Under the forearm end of a welding robot's elbow there is an opening through which a fitter tightens a shaft coupling. This part closes it.

- Opening: 62 mm long, 46 mm wide, rounded corners.
- Round it is a milled flat, 138 × 80 mm, facing down. Measured from the flat's rear end, the opening runs from 18 to 80 mm, centred across the width.
- M4 threads in the flat: 10, 69 and 128 mm from the rear end, 31 mm each side of the middle.
- Keep out spatter and grinding dust; sealant may be used.
- No load but its own weight and an occasional knock.
- Hand tools only, working overhead.
- 400 a year.

A flat opening with no load needs only a flat plate. I laser-cut it from 3 mm 5052-H32, which stays flat between screws up to 62 mm apart and weighs about 80 g, easy to hold overhead with one hand.

The plate is 134 × 76 mm, 1 to 2 mm inside the milled flat all round, so its edge never overhangs. It laps the opening by at least 15 mm on every side, enough for a bead of sealant and the screws. Six 4.5 mm holes give the M4 screws some play, and corners of 8 mm radius leave nothing sharp under the arm. It is small enough to tumble, and then it is painted.

The part in build123d (millimetres):

```python
"""Nose hatch. x runs forward from the elbow's axis, so the flat's rear end is at x = 144; y = 0 is the flat's middle, and the plate's top, z = 3, lies against it."""

import math
from collections import namedtuple
from build123d import *

LEAD_IN = 0.5
PITCH = {3: 0.5, 4: 0.7, 5: 0.8, 6: 1, 8: 1.25, 10: 1.5, 12: 1.75, 16: 2, 18: 1, 25: 1.5}
TAP_DRILL = {3: 2.5, 4: 3.3, 5: 4.2, 6: 5, 8: 6.8, 10: 8.5, 12: 10.2, 16: 14, 18: 17, 25: 23.5}
CLEARANCE = {3: 3.4, 4: 4.5, 5: 5.5, 6: 6.6, 8: 9, 10: 11, 12: 13.5, 16: 18}
WAY = {"+X": Vector(1, 0, 0), "-X": Vector(-1, 0, 0), "+Y": Vector(0, 1, 0), "-Y": Vector(0, -1, 0), "+Z": Vector(0, 0, 1), "-Z": Vector(0, 0, -1)}


def spot(side, level, u=0, v=0):
    return Vector({"X": (level, u, v), "Y": (u, level, v), "Z": (u, v, level)}[side[1]])


def seat(side, level, u=0, v=0, spin=0):
    """The place of a part whose z axis stands out of that face."""
    return Plane(spot(side, level, u, v), x_dir=spot(side, 0, 1, 0), z_dir=WAY[side]).location * Rot(0, 0, spin)


def grid(us, vs):
    return [(u, v) for u in us for v in vs]


def both(size):
    return -size, size


def rect(u0, u1, v0, v1, r=0):
    return [(u0, v0, r), (u1, v0, r), (u1, v1, r), (u0, v1, r)]


def centred(size, centre, r=0):
    return rect(centre[0] - size[0] / 2, centre[0] + size[0] / 2, centre[1] - size[1] / 2, centre[1] + size[1] / 2, r)


def disc(d, centre=(0, 0)):
    return centred((d, d), centre, d / 2)


def bends_of(corners):
    """Each corner (u, v, radius) with the directions that enter and leave it, and its angle."""
    points = [Vector(c[0], c[1]) for c in corners]
    for k, corner in enumerate(corners):
        into, out = (points[k] - points[k - 1]).normalized(), (points[(k + 1) % len(points)] - points[k]).normalized()
        yield points[k], corner[2] if len(corner) > 2 else 0, into, out, math.atan2(into.cross(out).Z, into.dot(out))


def outline(corners, side="+Z", level=0):
    """The face inside a polygon with rounded corners."""
    def place(p):
        return spot(side, level, p.X, p.Y)

    turns = []
    for point, r, into, out, angle in bends_of(corners):
        cut_back = r * math.tan(abs(angle) / 2)
        crest = point + (out - into).normalized() * (r / math.cos(angle / 2) - r) if r else point
        turns.append((point - into * cut_back, crest, point + out * cut_back))
    edges = []
    for (start, crest, end), following in zip(turns, turns[1:] + turns[:1]):
        if (end - start).length > 1e-6:
            edges.append(Edge.make_three_point_arc(place(start), place(crest), place(end)))
        if (following[0] - end).length > 1e-5:
            edges.append(Edge.make_line(place(end), place(following[0])))
    return Face(Wire(edges))


def turned(profile, axis="Z", centre=(0, 0)):
    """A profile of (radius, level, corner radius) revolved about an axis of the piece."""
    solid = Solid.revolve(outline(profile, "+Y"), 360, Axis.Z)
    return solid.moved(seat("+" + axis, 0, *centre))


def mouths(cut):
    """The place of each hole on its face."""
    return [cut.frame * seat(cut.side, cut.level, *point) for point in cut.at]


def drill_depth(cut):
    """How deep the drill's full diameter goes under a blind thread or reamed hole."""
    return cut.depth + (3 * PITCH[cut.d] if cut.kind == "tap" else 1.5 * (cut.kind == "ream"))


def removed(cut):
    if cut.kind in ("face", "pocket"):
        floor = outline(cut.at, cut.side, cut.level).translate(WAY[cut.side] * -cut.depth)
        return [Solid.extrude(floor, WAY[cut.side] * (cut.depth + cut.over))]
    r = cut.d / 2
    profile = [(0, cut.over), (r, cut.over), (r, -cut.depth), (0, -cut.depth)]
    if cut.kind == "seat":
        profile = [(0, 0), (r + LEAD_IN, 0), (r, -LEAD_IN), *profile[2:]]
    elif cut.kind == "lead-in":
        profile[1] = (r + LEAD_IN, 0)
    elif cut.kind == "mark":
        profile[3:] = [(r - 0.1, -cut.depth), (0, -cut.depth - (r - 0.1) * math.tan(math.radians(31)))]
    elif cut.kind == "drill" and not cut.more:
        profile[3] = (0, -cut.depth - r * math.tan(math.radians(20)))
    elif cut.kind in ("tap", "ream") and not cut.more:
        pilot = (TAP_DRILL[cut.d] if cut.kind == "tap" else cut.d - 0.2) / 2
        profile[3:] = [(pilot, -cut.depth), (pilot, -drill_depth(cut)), (0, -drill_depth(cut) - pilot * math.tan(math.radians(20)))]
    tool = turned(profile)
    return [tool.moved(place) for place in mouths(cut)]


def machine(cuts):
    """Takes the machined features out of the part that is being built."""
    if cuts:
        add([solid for cut in cuts for solid in removed(cut)], mode=Mode.SUBTRACT)


Panel = namedtuple("Panel", "corners holes flanges", defaults=((), ()))
Sheet = namedtuple("Sheet", "thickness radius panel")


def holes(at, d):
    return [disc(d, point) for point in at]


def hinge_of(flange):
    run = Vector(*flange.end) - Vector(*flange.start)
    return Pos(*flange.start) * Rot(0, 0, math.degrees(math.atan2(run.Y, run.X))), run.length


def panel_face(panel):
    return Face(outline(panel.corners).outer_wire(), [outline(hole).outer_wire() for hole in panel.holes])


def pivot_of(sheet, flange):
    return sheet.thickness + sheet.radius if flange.angle > 0 else -sheet.radius


def folded(sheet, flange):
    """The place of a flange's panel on its parent."""
    pivot = pivot_of(sheet, flange)
    return hinge_of(flange)[0] * Pos(0, 0, pivot) * Rot(flange.angle, 0, 0) * Pos(0, 0, -pivot)


def panels(sheet, panel, place):
    yield Solid.extrude(panel_face(panel), (0, 0, sheet.thickness)).moved(place)
    for flange in panel.flanges:
        root, length = hinge_of(flange)
        section = outline(rect(0, length, 0, sheet.thickness), "+Y")
        yield Solid.revolve(section, abs(flange.angle), Axis((0, 0, pivot_of(sheet, flange)), (flange.angle, 0, 0))).moved(place * root)
        yield from panels(sheet, flange.panel, place * folded(sheet, flange))


HATCH_PLATE = rect(146, 280, -38, 38, 8)
HATCH_SCREWS = grid((154, 213, 272), both(31))
PLATE_T = 3
HATCH_SHEET = Sheet(PLATE_T, 0, Panel(HATCH_PLATE, holes(HATCH_SCREWS, CLEARANCE[4])))
sheet = HATCH_SHEET
cuts = ()

with BuildPart() as part:
    add(list(panels(sheet, sheet.panel, Location())))
    machine(cuts)

result = part.part
```
